The controller of a laser engraver hangs on the frame's front rail, and this part closes its case and carries it. The datum is the rail's front face at the rail's centre; depths run forward.

- Rail: 20 x 20 mm, with a slot along the middle of its underside that takes M5 nuts at any place.
- Case: 124 x 52 mm inside, corner radius 3.5 mm, open rim at depth 2, wall 2 mm.
- Circuit board: from depth 26.4 to 28, with four 3.2 mm holes at (±36, ±18). Forward of each hole the case has a boss for a 2.9 mm tapping screw. The board must be held there. It needs some air.
- Harness: a grommet in a 13 mm hole in the left wall, 15 mm below centre at depth 17. A 15 mm wide notch runs from it to the rim and must be closed.

The controller weighs about 3 N, and its button is pressed down with 20 N at depth 14. The closed case must go on and off the rail easily. 20,000 a year.

Plate, posts, harness closure and hanger can come out of one mould, so I make it in flame-rated ABS. The 3 mm plate fits inside the rim with 0.2 mm of play and lies against the rail.

Four 10 mm posts reach the board and clamp it against the case's bosses. They are hollow from the back, which keeps the walls even and lets short 9.5 mm screws work at the bottom, through a 2.1 mm floor.

A tongue on the left edge fills the notch and completes the grommet's hole, so a finished harness can be laid in.

A ledge, 70 mm wide, 3.5 mm thick and 18 mm long, goes under the rail. Its two slots are open at the end, so the case slides onto loosened M5 screws. Pressing the button bends the ledge at the screws, 10 mm behind the rail's face, with 20 x 24 + 3 x 28 = 560 Nmm, or about 5 MPa. The corner at its root is sharp, so that low stress matters.

Eighteen vents sit above and below the rail, where it doesn't cover them.

CAD program (CadQuery, mm):

```python
"""Case back. The origin is the brief's datum; y is up, and z runs forward from the rail."""

from math import radians, tan
import cadquery as cq

RAIL = 20
M5_HOLE = 5.5
DRAFT = 0.6  # degrees, on the posts, their bores, the ledge and the tongue
FOOT_WALL = 3.5
BOARD_T = 1.6
CASE_W = 128
CASE_H = 56
CASE_R = 5.5
CASE_WALL = 2
BACK_T = 3
BACK_SCREWS = 50
BACK_PLAY = 0.2
MAIN_AT = 28
POSTS = (72, 36)
POST_D = 10
POST_FLOOR = 2.1
LEDGE_W = 70
LEDGE_L = 18
HARNESS_AT = (-15, 17)
HARNESS_HOLE = 13
HARNESS_NOTCH = 15  # open to the rim for a finished harness, and shut by a tongue of the back

POST_PLACES = [(x * POSTS[0] / 2, y * POSTS[1] / 2) for x in (-1, 1) for y in (-1, 1)]


def harness_way(play=0):
    """The grommet's hole, and the notch from there to the rim, less the play; seen along x."""
    y, z = HARNESS_AT
    slope = tan(radians(DRAFT))
    height = z - play
    low = HARNESS_NOTCH / 2 - play + z * slope
    high = low - height * slope
    hole = cq.Workplane("YZ").center(y, z).circle(HARNESS_HOLE / 2).extrude(2 * CASE_WALL)
    notch = (
        cq.Workplane("YZ")
        .polyline([(y - low, 0), (y + low, 0), (y + high, height), (y - high, height)])
        .close()
        .extrude(2 * CASE_WALL)
    )
    return hole, notch


def case_tongue():
    hole, notch = harness_way(BACK_PLAY)
    width, height = CASE_WALL + 2 * BACK_PLAY, HARNESS_AT[1]
    lean = height * tan(radians(DRAFT))
    return (
        cq.Workplane("XZ")
        .polyline([(0, 0), (width, 0), (width - lean, height), (lean, height)])
        .close()
        .extrude(CASE_H / 2)
        .intersect(notch)
        .cut(hole)
        .translate((-CASE_W / 2, 0, 0))
    )


inset, top = CASE_WALL + BACK_PLAY, MAIN_AT - BOARD_T

plate = (
    cq.Workplane("XY")
    .rect(CASE_W - 2 * inset, CASE_H - 2 * inset)
    .extrude(BACK_T)
    .edges("|Z")
    .fillet(CASE_R - inset)
    .rarray(6, POSTS[1] + 2, 9, 2)  # vents above and below the rail
    .slot2D(8, 2.5, 90)
    .cutThruAll()
)

# ledge, with open slots for its screws
ledge = (
    cq.Workplane("XY", origin=(0, -(RAIL + FOOT_WALL) / 2, 0))
    .workplane(invert=True)
    .placeSketch(cq.Sketch().rect(LEDGE_W, FOOT_WALL).vertices().fillet(0.5))
    .extrude(LEDGE_L, taper=DRAFT)
)
screw_slots = (
    cq.Workplane("XZ")
    .pushPoints([(x * BACK_SCREWS / 2, -LEDGE_L) for x in (-1, 1)])
    .slot2D(2 * LEDGE_L - RAIL + M5_HOLE, M5_HOLE, 90)
    .extrude(RAIL)
)

posts = (
    cq.Workplane("XY", origin=(0, 0, BACK_T))
    .pushPoints(POST_PLACES)
    .circle(POST_D / 2)
    .extrude(top - BACK_T, taper=DRAFT)
)
post_bores = (
    cq.Workplane("XY")
    .pushPoints(POST_PLACES)
    .circle(3.3)
    .extrude(top - POST_FLOOR, taper=DRAFT)
)
post_holes = cq.Workplane("XY").pushPoints(POST_PLACES).circle(3.2 / 2).extrude(top)

result = (
    plate.union(case_tongue())
    .union(ledge.cut(screw_slots))
    .union(posts)
    .cut(post_bores)
    .cut(post_holes)
)
```
